Job: pass a micro servo's turn on to a small tilting camera.

- The camera carries a nylon gear sector of a 32-tooth wheel, module 0.8, 20 degrees pressure angle, 3 mm wide. It tilts through 135 degrees. The sector's teeth are 0.1 mm thinner than nominal.
- The servo turns 180 degrees at most and stalls at 0.18 N m. It can be hung 20 to 25 mm behind the tilt axis; nearer is better.
- Its output is a 20-tooth spline, 3.9 mm across and 2.9 mm long, with an M2 thread in the end. A washer, 0.3 mm thick, and a screw head of 1.2 mm hold the pinion on.
- From the foot of the spline to a fixed side plate there are 4.8 mm. A roof lies 14 mm above the servo's axis.
- It runs dry, outdoors. Play at the camera shows in the picture.
- 1,000 a year.

The servo's travel sets the tooth count. With 24 teeth, 135 degrees of tilt would use 135 x 32 / 24 = 180 degrees, all that the servo has. With 25 it uses 173 and leaves 7 for setting. The axes are then 22.8 mm apart, and the tip radius of 10.8 mm clears the roof.

Acetal runs dry on nylon and cuts cleanly. The blank is turned, the spline broached through it and the teeth hobbed, which holds them truer to the bore than printing would. They are 0.1 mm thinner than nominal, for backlash. With the sector's 0.1 mm that makes 0.2 mm at the pitch radius of 12.8 mm, so the camera has 0.9 degrees of play, which shows in the picture. Pinion teeth of full thickness would halve it, but leave only 0.1 mm for errors of the sector and of the centre distance. So the teeth stay as they are, and a light spring must be added between the side plate and the camera, which always turns it the same way and keeps the teeth on one flank.

The pinion is 3 mm wide, 0.1 mm more than the spline's length, so the washer presses on the gear and not on the shaft. Washer and screw head then end 0.3 mm short of the side plate. At stall the tooth force is 0.18 N m / 10 mm = 18 N, or about 22 MPa at the tooth's root.

The part in FreeCAD (millimetres):

```python
"""Tilt pinion."""

import math
import FreeCAD as App
import Part
from FreeCAD import Vector

SIDES = (1, -1)
MODULE = 0.8
PINION_TEETH = 25
GEAR_W = 3
BACKLASH = 0.1
MICRO = dict(case=(20, 7.5, 17), shaft=4, tab=(4, 1, 27.5), pitch=24, rows=(0,), hole=1.8, high=4, screw=2, spline=3.9, teeth=20, depth=0.2, long=2.9)


def polar(radius, angle):
    return Vector(radius * math.cos(math.radians(angle)), radius * math.sin(math.radians(angle)), 0)


def gear_face(teeth):
    """Involute teeth; tooth 0 lies on +x."""
    pitch = MODULE * teeth / 2
    base, root, tip = pitch * math.cos(math.radians(20)), pitch - 1.25 * MODULE, pitch + MODULE
    involute = lambda r: math.degrees(math.tan(math.acos(base / r)) - math.acos(base / r))
    radii = (max(base, root), pitch, tip)
    halves = [90 / teeth - math.degrees(BACKLASH / 2 / pitch) + involute(pitch) - involute(r) for r in radii]
    edges = []
    for k in range(teeth):
        at = k * 360 / teeth
        for way in SIDES:
            flank = [polar(r, at + way * half) for r, half in zip(radii, halves)]
            edges.append(Part.Arc(*flank).toShape())
            edges.append(Part.LineSegment(polar(root, at + way * halves[0]), flank[0]).toShape())
        edges.append(Part.LineSegment(polar(tip, at - halves[2]), polar(tip, at + halves[2])).toShape())
        edges.append(Part.Arc(polar(root, at + halves[0]),
                              polar(root, at + 180 / teeth),
                              polar(root, at + 360 / teeth - halves[0])).toShape())
    return Part.Face(Part.Wire(Part.sortEdges(edges)[0]))


def spline_points(kind):
    return [polar(kind["spline"] / 2 - kind["depth"] * (k % 2), 180 * k / kind["teeth"]) for k in range(2 * kind["teeth"])]


pinion = gear_face(PINION_TEETH).extrude(Vector(0, 0, GEAR_W))

# the 20-tooth spline of micro servos
points = spline_points(MICRO)
spline = Part.Face(Part.makePolygon(points + points[:1])).extrude(Vector(0, 0, GEAR_W))

result = pinion.cut(spline)
Part.show(result)
```
